Loose, greased wires rise along a robot's turning axis and twist as it turns. Where they leave the turret's floor they pass close to a motor, and they need a guard round them.

Heights are from that floor; the axis is the centre. A fixed aluminium spigot, Ø47.5 outside and Ø40 inside, stands 18 high, and a plastic bush on its end adds 4, Ø44 wide. The motor's flange comes within 39 of the axis. The wires are clamped at 207, and the casting's boss for that clamp comes within 15 of the axis from 198 up. The guard is brought in from the side after spigot and boss are in place and before the wires are drawn through, and it must come off again for service. It bears only the wires' rubbing. One per robot, 1,000 robots a year.

A plain length of drawn 6061 tube is enough: sawn, deburred and tapped once. Its bore of 48 slips over the spigot with 0.25 all round and clears the bush. The outside of 58 leaves 10 to the motor's flange.

The length follows from fitting it. Spigot and bush stand 22 high, so the tube must be lifted a little more than that to pass over them. At 170 long it has 28 below the boss, so it goes in from the side and drops into place. Being closed, it comes off again only once the wires are drawn out. It covers the wires to 37 below the middle of their clamp.

An M4 set screw, 10 above the floor, presses on the spigot and holds the tube down. The 5 mm wall gives its thread seven turns.

CAD program (CadQuery, mm):

```python
"""J1 guard tube."""

import cadquery as cq

J1_GUARD, J1_GUARD_SCREW = (48, 58, 170), 10  # stands on the turret's floor, round the spigot and the loose wires: bore, outside, length
J1_GUARD_THREAD = (4, 7)  # m, depth

bore, d, height = J1_GUARD
m, depth = J1_GUARD_THREAD

thread = cq.Workplane("YZ", origin=(d / 2, 0, J1_GUARD_SCREW)).circle(m / 2).extrude(-depth)
guard = cq.Workplane("XY").circle(d / 2).circle(bore / 2).extrude(height).cut(thread)

result = guard
```
